- Lines the thigh cuff of a walking exoskeleton, so that the drives push on the leg without bruising it.
- The cuff is 100 mm high. From the middle of its fastened side, its inner surface runs back 42 mm, turns 90° at 41 mm radius, runs 21 mm to the end of the stiff shell, steps 3 mm outward onto the springy flap that laps over it, turns 90° at 74 mm, runs 30 mm and turns 65° at 53 mm. Forward it runs 30 mm and turns 35° at 53 mm, with 26 mm beyond.
- Straps and buckles continue from the rear end across the front of the thigh.
- Four M5 button heads on 10 mm washers stand 3.8 mm proud inside, 30 mm above and below the middle and 19 mm to each side.
- Eleven rivet heads, 7 mm across, stand 2.4 mm proud inside: three in an upright row at the back, four at the front end and four under the buckles.
- A hex key must pass to a clamp screw on the centre line, 39 mm above the middle on both legs; the cuff itself is turned upside down for the other leg.
- Push: 90 Nm at 170 mm, 529 N.
- 200 a year.

Foam bends by hand, so the lining is one flat strip, die-cut, then laid round the cuff and glued to its stiff part. A simple steel-rule die suits the long outline with six holes.

At 10 mm the foam buries the screw heads with about 6 mm to spare. The rivet heads get no holes: the foam gives way by their 2.4 mm and keeps 7.6 mm over them. It also bridges the 3 mm step at the flap, and lies on the flap again by the end of that turn. Over a contact patch of roughly 100 × 110 mm, 529 N is 0.05 MPa, which a firm foam carries.

The strip is 110 mm high, 5 mm past the cuff at top and bottom, so no hard edge meets the leg. Laid flat it measures about 465 mm. Its rear end goes on past the cuff for another 40 mm and a 42° turn, and so lies under buckles and straps.

All holes are 11 mm: four clear the washers, and two on the centre line let the key through. Each leg uses only one of those two, but with both, one pad fits left and right.

The model, in CadQuery:

```python
"""Thigh cuff pad, from the middle of the cuff's fastened side. x runs forward round the leg and z toward it; y is up on the left leg and down on the right."""

import math
import cadquery as cq

RIGHT, LEFT = -1, 1
SIDES = {RIGHT: "right", LEFT: "left"}
THIGH_CLAMPS = (209, 251)
PAD = 10
PAD_HOLE = 11  # screw heads lie deep in the foam
THIGH_CUFF = dict(at=170, height=100, shell=3, back=[(42, 90, 44), (24, 90, 74), (30, 65, 56)], tab=40, lap=42, front=[(30, 35, 56)], wing=26)
both = lambda *points: [(x, s * y) for x, y in points for s in (1, -1)]
THIGH_CUFF_SCREWS = both((-30, 19), (30, 19))
THIGH_KEYS = [(s * (THIGH_CLAMPS[0] - THIGH_CUFF["at"]), 0) for s in SIDES]  # one for each leg


def chain(path, end, inset, depth, way=1):
    """Start, middle and end of each bend in a row along x, then the tip, on the surface so deep in the pad. The radii are those of a surface inset outside the pad."""
    points, x, z, heading = [], 0, 0, 0
    for straight, angle, radius in path:
        radius -= inset
        a = math.radians(heading)
        x += straight * math.cos(a) - radius * math.sin(a)
        z += straight * math.sin(a) + radius * math.cos(a)
        for share in (0, 0.5, 1):
            a = math.radians(heading + angle * share)
            points.append((way * (x + (radius - depth) * math.sin(a)), z - (radius - depth) * math.cos(a)))
        heading += angle
        x += radius * math.sin(a)
        z -= radius * math.cos(a)
    a = math.radians(heading)
    points.append((way * (x + end * math.cos(a) - depth * math.sin(a)), z + end * math.sin(a) + depth * math.cos(a)))
    return points


def cuff_pad(cuff, screws):
    def surface(depth):
        front = chain(cuff["front"], cuff["wing"], cuff["shell"], depth)
        back = chain(cuff["back"] + [(cuff["tab"], 42, cuff["lap"])], 5, cuff["shell"], depth, -1)
        return front[::-1] + back

    outer, inner = surface(0), surface(PAD)[::-1]
    profile = cq.Workplane("XZ").moveTo(*outer[0])
    for points in (outer, inner):
        if points is inner:
            profile = profile.lineTo(*points[0])
        for i in range(1, len(points) - 1, 3):
            profile = profile.lineTo(*points[i]).threePointArc(points[i + 1], points[i + 2])
        profile = profile.lineTo(*points[-1])
    pad = profile.close().extrude((cuff["height"] + 10) / 2, both=True)

    # round the corners of both ends
    pad = pad.edges().filter(lambda e: e.geomType() == "LINE" and abs(e.Length() - PAD) < 1e-4).fillet(4)

    holes = cq.Workplane("XY").pushPoints([(y, x) for x, y in screws]).circle(PAD_HOLE / 2).extrude(PAD)
    return pad.cut(holes)


result = cuff_pad(THIGH_CUFF, THIGH_CUFF_SCREWS + THIGH_KEYS)
```
